Under a drone's petrol tank, a hatch in the deck opens onto live 400 V terminals. A lid closes it, and this seal lies between lid and deck.

From the hatch's centre:

- the hatch is 238 mm across and the lid 304 mm, both flat;
- six M4 screws pass through on a 280 mm circle, every 60° from 30°;
- the lid is 3 mm thick, and lid and seal together must stay under 5 mm, because the tank's tray lies above.

Rain and spilt petrol may reach it, at -20 to 65 °C. It must survive being opened for service. Forty a year are needed, so a cutting die isn't worth buying.

Petrol rules out most cheap rubbers; NBR stands both it and the cold. But a ring of solid sheet, 1.5 mm thick, wouldn't seal. Squeezing it to 1.25 mm takes at least 0.67 MPa, or 15 N on each millimetre of the ring, and over the 147 mm from screw to screw that would bow a 22 mm strip of the 3 mm aluminium lid by about 5 mm. The lid would press only near the screws, and rain or petrol could pass between them to the 400 V terminals.

So the ring is soft closed-cell NBR foam, 2 mm thick. The screws are tightened only until the lid stands 1.25 mm off the deck beside them. That takes about 0.06 MPa, which bows the same strip by less than 0.5 mm, so the foam stays squeezed midway between screws too. With the 3 mm lid that makes 4.25 mm at the screws and less than 4.75 between them, inside the 5 mm allowed.

The ring runs from 260 mm to the lid's 304 mm edge. Its 22 mm width puts rubber on both sides of the screws, so water that creeps in along a screw still has a sealing band to pass. The bore stays 11 mm back from the hatch's edge, so the rubber can't hang into the opening or be caught by a hand or a tool.

Six 4.5 mm holes let the M4 screws through, and the screws then keep the ring from creeping out. A plotter's knife cuts it from flat sheet, which needs no die; a laser would free acid fumes from the PVC that most NBR foam holds.

CAD program (build123d, mm):

```python
"""Lid gasket."""

import math
from build123d import *

ARMS = 6
BEARINGS = [360 / ARMS * k for k in range(ARMS)]
LID_D = 304
LID_PCD = 280
GASKET_T = 2  # soft closed-cell NBR foam, before the lid squeezes it to 1.25
CLEAR = {4: 4.5, 5: 5.5, 6: 6.6, 8: 9, 10: 11}
UP, DOWN = (Align.CENTER, Align.CENTER, Align.MIN), (Align.CENTER, Align.CENTER, Align.MAX)
Z = Vector(0, 0, 1)


def polar(r, bearing, z=0):
    return Vector(r * math.cos(math.radians(bearing)), r * math.sin(math.radians(bearing)), z)


def drill(places, d, depth):
    with Locations(*places):
        Cylinder(d / 2, depth, align=DOWN, mode=Mode.SUBTRACT)


LID_SCREWS = [polar(LID_PCD / 2, b + 30) for b in BEARINGS]


def ring(bore, d, h):
    with BuildPart() as part:
        Cylinder(d / 2, h, align=UP)
        drill([Pos(0, 0, h)], bore, h)
    return part.part


with BuildPart() as part:
    add(ring(LID_PCD - 20, LID_D, GASKET_T))
    drill([Pos(p + Z * GASKET_T) for p in LID_SCREWS], CLEAR[4], GASKET_T)

result = part.part
```
